Needed: 24 seats a year, two per robot, each joining a castor to the end of a rocking rear axle. Measure from the castor's swivel axis, x outboard, y fore and aft.

The castor hangs below. Its plate is 77 × 67 mm with holes for M8 on 61.5 × 51.5 mm, the longer pitch along x. On top, the axle's 30 mm wide beam comes from inboard and ends at x −19.

Two things press on the top face as this end of the axle rises: a rubber buffer, 25 mm in diameter, at x −2, and a spring plunger, 23.4 mm in diameter, at x 26. The seat then rises between chassis rails, whose faces are at y ±40 and x 45.

The castor pushes up with as much as 380 N, and its wheel may touch the floor 30 mm off the swivel axis in any direction.

The seat is a cantilever beyond the beam's end. The worst case is the castor turned outboard: 380 N at 19 + 30 = 49 mm gives 18.6 N m. The plate is 70 mm wide, but the beam holds only 30 mm of that. Across 30 mm of 5 mm plate it is 149 MPa. S235 yields at 235 MPa, 1.6 times as much, and also welds to the beam.

The outline is 80 × 70 mm with 5 mm corners. Outboard it reaches x 40, just past the plunger's edge at 37.7. It keeps 5 mm from the rails on all three sides, so it can rise between them.

Four 9 mm holes take the M8 bolts. There is nothing else to shape: buffer and plunger need only a flat face. The plate is laser-cut, then powder-coated together with the beam.

CAD program (build123d, mm):

```python
"""Castor seat."""

from build123d import *

PLATE = 5
CLEAR = {3: 3.4, 4: 4.5, 5: 5.5, 6: 6.6, 8: 9}  # ISO 273 clearance holes
CASTOR_HOLES = (61.5, 51.5)
CASTOR_SEAT = (80, 70)


def corners(width, length):
    return [(x * width / 2, y * length / 2) for y in (-1, 1) for x in (-1, 1)]


def plate(width, length, thickness, corner, holes):
    """A flat plate with round corners and holes (diameter, places)."""
    with BuildPart() as flat:
        with BuildSketch():
            RectangleRounded(width, length, corner)
            for d, places in holes:
                with Locations(*places):
                    Circle(d / 2, mode=Mode.SUBTRACT)
        extrude(amount=thickness)
    return flat.part


result = plate(*CASTOR_SEAT, PLATE, 5, [(CLEAR[8], corners(*CASTOR_HOLES))])
```
